Players must be able to stop a ball-throwing machine with a slap, without looking. This part is what the hand hits, one on each side of the head. Datum: the switch plunger's axis.

- Plunger: 12 mm across. Its last 8 mm are free for this part.
- Travel: 3 mm down to stop; pulled up again by hand to reset, with about 30 N.
- The switch's collar lies 10 mm below the part's lower edge.
- The head's shell comes within 19 mm of the axis on the inner side, at a corner 8 mm ahead of it. Rearward of that corner the shell has a recess for the fingers, whose back is 45 mm from the axis. Fore and aft there is room for a palm.
- Load: a slap of 150 N.
- It must be seen at once, and keep its colour in the sun.
- 4,000 a year.

A palm needs a long target and the shell limits the width, so the knob is 52 mm long, 28 mm wide and 19 mm high. Its inner side stays 5 mm off the shell. The height also gives fingers a grip for the reset pull.

I mould it in red ASA with a lightfast pigment: the colour goes right through and stands sunlight. Orange would be the wrong colour here: an emergency stop must be red on a yellow ground (ISO 13850), and this machine's grips and battery latch are orange too. The ground is the shell's, so I ask its designer for lightfast yellow paint on the whole ledge under the knob and in the finger recess, as far as its back 45 mm from the axis. From the side, most of the knob is seen against that recess. The top edge has a 2.5 mm bevel for the hand. The knob is hollow, with 1.2 mm sides and a 1.6 mm top, and a rib runs lengthwise through the middle.

A central boss takes the plunger 8 mm deep and is bonded to it. The reset pull spreads over π × 12 × 8 = 300 mm², only 0.1 MPa. At that depth the bore steps in, so a slap in the middle bears on the plunger's end and not on the adhesive. A slap on the knob's tip, 26 mm out, also tilts the joint with 150 × 26 = 3,900 N mm. If the adhesive takes that alone, in shear, it sees 3,900 / (π × 6² × 8) = 4.3 MPa, so it must be a structural adhesive that holds on ASA and plunger alike.

The model, in build123d:

```python
"""Stop knob, moulded in lightfast red ASA."""

import math
from build123d import *

Z = Vector(0, 0, 1)
ADD, CUT = Mode.ADD, Mode.SUBTRACT


def whole(half):
    """A symmetric outline from its right half."""
    return [*half, *((-p[0], *p[1:]) for p in reversed(half))]


WALL = 1.2
DRAFT = 1
RIB_DRAFT = 0.6
RIB_T = 0.9
LEAD_IN = 0.4
KNOB_PLAN = [(7, -26), (14, -17), (14, 17), (7, 26)]
KNOB_H = 19
PLUNGER_D = 12


def winding(points):
    return 1 if sum(a[0] * b[1] - b[0] * a[1] for a, b in zip(points, [*points[1:], points[0]])) > 0 else -1


def inset(points, by):
    """An outline with every side moved in; rounded corners keep their centres as long as they can."""
    moved, by = [], by * winding(points)
    for a, p, b in zip([points[-1], *points], points, [*points[1:], points[0]]):
        u, v = (Vector(end[0] - start[0], end[1] - start[1]).normalized() for start, end in ((a, p), (p, b)))
        at = Vector(p[:2]) + Z.cross(u + v) * (by / (1 + u.dot(v)))
        moved.append((at.X, at.Y, *(max(r - by * math.copysign(1, u.cross(v).Z), LEAD_IN) for r in p[2:])))
    return moved


def outline(points, plane=Plane.XY):
    """A polygon; a third number rounds that corner."""
    with BuildSketch(plane) as sketch:
        Polygon(*[p[:2] for p in points[::winding(points)]], align=None)
        for p in points:
            if len(p) > 2:
                fillet(sketch.vertices().sort_by_distance((p[0], p[1], 0))[0], p[2])
    return sketch.sketch


def lean(height, angle=RIB_DRAFT):
    """How far a drafted wall moves in over this height."""
    return abs(height) * math.tan(math.radians(angle))


def drafted(points, plane, root, tip, mode=ADD, angle=RIB_DRAFT, edge=0):
    """A moulded prism or core: this outline at the root, leaning in toward the tip, whose edges may be rounded."""
    with BuildPart() as solid:
        loft([outline(points, plane.offset(root)), outline(inset(points, lean(tip - root, angle)), plane.offset(tip))], ruled=True)
        if edge:
            fillet(solid.faces().sort_by(Axis(plane.origin, plane.z_dir * (tip - root)))[-1].edges(), edge)
    add(solid.part, mode=mode)


def bevelled(points, plane, root, tip, bevel, mode=ADD):
    """A moulded prism or core with a bevel round its tip."""
    shoulder, slope = tip - math.copysign(bevel, tip - root), lean(tip - root)
    loft([outline(inset(points, by), plane.offset(level)) for by, level in ((0, root), (slope, shoulder), (slope + bevel, tip))], ruled=True, mode=mode)


def posts(points, d, root, tip, mode=ADD, plane=Plane.XY, angle=RIB_DRAFT):
    """Moulded bosses or cores: d across at the tip, with draft toward the root."""
    with Locations(*[plane.location * Pos(p[0], p[1], root) * Rot(0 if tip > root else 180, 0, 0) for p in points]):
        Cone(d / 2 + lean(tip - root, angle), d / 2, abs(tip - root), align=(Align.CENTER, Align.CENTER, Align.MIN), mode=mode)


def rib(a, b, root, tip, plane=Plane.XY, thick=RIB_T, mode=ADD):
    """A moulded rib from one point to another: this thick at the tip."""
    across = (Vector(b) - Vector(a)).normalized().cross(Z) * (thick / 2 + lean(tip - root))
    drafted([tuple(Vector(p) + across * s)[:2] for p, s in ((a, 1), (b, 1), (b, -1), (a, -1))], plane, root, tip, mode)


CENTRE = [(0, 0)]

plan = whole(KNOB_PLAN)
with BuildPart() as part:
    bevelled(plan, Plane.XY, 0, KNOB_H, 2.5)
    with BuildPart(mode=CUT):  # hollow round a ribbed boss
        bevelled(inset([(*p, 4) for p in plan], WALL), Plane.XY, 0, KNOB_H - 1.6, 1.6)
        posts(CENTRE, PLUNGER_D + 2.6, KNOB_H, 0, CUT, angle=2 * DRAFT)
        rib((0, -30), (0, 30), KNOB_H, 0, mode=CUT)
    posts(CENTRE, PLUNGER_D + 0.05, 0, 8, CUT, angle=DRAFT)
    posts(CENTRE, PLUNGER_D - 1.6, 0, KNOB_H - 1.6, CUT, angle=2 * DRAFT)

result = part.part
```
